On top of the left tine of a boat-carrying fork we need a holder for two plastic locating pins. They lead a boat's round base into place and take only light side pushes.

Zero is the fork's centre line and the tine's front end; y runs back along the tine. The tine covers x = -149 to -122 at its narrowest and has M4 threads at (-135, 57) and (-135, 129). The pins go at (-138.5, 17) and (-138.5, 143). Each has a stem 5 mm across and 6 long, to be pressed in, and a shoulder that must sit 1 mm short of the boat's plane. That plane is 8 mm from the tine's face.

A levelling screw stands at (-128, 12), with a 9.5 mm head and a jam nut 10 mm across flats. It's set before this piece goes on. A stand 215 mm across passes between the tines. 150 a year.

The boat's plane is 8 mm off the tine and the pins' shoulders stop 1 mm short of it. So the piece is a flat bar 7 mm thick. Milled from 6061 it takes the pressed stems well.

It runs from x = -120 to -144 and is 150 mm long, which leaves 4.4 mm of metal behind the rear pin's hole. The inner edge stands 12.5 mm clear of the stand. The outer front corner is bevelled by 12 × 16 mm.

Both pin holes are reamed to 5 mm right through. The two M4 screws are countersunk, because the boat's base passes only 1 mm away.

The levelling screw is already set when this piece is fitted, so a through well of 12.5 mm drops over it. That clears the nut's corners, about 11.5 mm across, and leaves 1.8 mm of wall at the inner edge. A groove 3.2 mm wide and 2.5 deep runs from the front end into the well, on the tine's side.

The model, in OpenSCAD:

```openscad
// Left tip piece, drawn upside down: z = 0 is the face toward the boat, z = 7 the face on the tine.

$fn = 96;
eps = 0.01;

CLEAR = 4.5;  // M4
SINK = 2.24;  // ISO 10642 head, in diameters
TIP_T = 7;
LOAD_Y = -219;
TIP_Y = -299;
TIP_X = [120, 144];
TIP_L = 150;
TIP_BEVEL = [12, 16];
TIP_PORT_X = 125.5;  // the port ends in the pad's well
TIP_PORT_W = 3.2;
TIP_PORT_H = 2.5;
TIP_SCREWS = [[135, -242], [135, -170]];
WELL_D = 12.5;  // the pads are levelled before the tip pieces go on
PAD_D = 6;
BOAT_D = 296;  // the boat's round base stands on three pads under its rim, its centre at least 68 inside each tipping line
PAD_ANGLE = 28;
GUIDE_D = 8;
GUIDE_STEM = 5;
GUIDE_PLAY = 0.2;
GUIDE_ANGLE = 24.5;

function polar(radius, angle) = radius * [cos(angle), sin(angle)];

PAD = [0, LOAD_Y] + polar((BOAT_D - PAD_D) / 2, -PAD_ANGLE);
GUIDES = [for (a = [-GUIDE_ANGLE, GUIDE_ANGLE])
    [0, LOAD_Y] + polar((BOAT_D + GUIDE_D + 2 * GUIDE_PLAY) / 2, a)];
WELL_AT = PAD - [0, TIP_Y];

module through_hole(d) {
    translate([0, 0, -eps])
        cylinder(h = TIP_T + 2 * eps, d = d);
}

module countersunk_hole(d, seat) {
    through_hole(d);
    translate([0, 0, -eps])
        cylinder(h = (seat - d) / 2 + eps, r1 = seat / 2 + eps, r2 = d / 2);
}

module tip_holes() {
    // fork
    for (p = TIP_SCREWS)
        translate(p - [0, TIP_Y])
            countersunk_hole(CLEAR, SINK * 4);
    // boat guides
    for (p = GUIDES)
        translate(p - [0, TIP_Y])
            through_hole(GUIDE_STEM);
}

module tip_plan() {
    polygon([
        [TIP_X[0], 0],
        [TIP_X[1] - TIP_BEVEL[0], 0],
        [TIP_X[1], TIP_BEVEL[1]],
        [TIP_X[1], TIP_L],
        [TIP_X[0], TIP_L]
    ]);
}

module port() {
    centre = TIP_T - TIP_PORT_H + TIP_PORT_W / 2;
    translate([0, WELL_AT[1], 0])
        rotate([90, 0, 0])
            linear_extrude(WELL_AT[1] + eps)
                hull()
                    for (z = [centre, centre + TIP_PORT_W])
                        translate([TIP_PORT_X, z])
                            circle(d = TIP_PORT_W);
}

module tip_piece() {
    difference() {
        linear_extrude(TIP_T)
            tip_plan();
        port();
        translate(WELL_AT)
            through_hole(WELL_D);
        tip_holes();
    }
}

mirror([1, 0, 0])
    tip_piece();
```
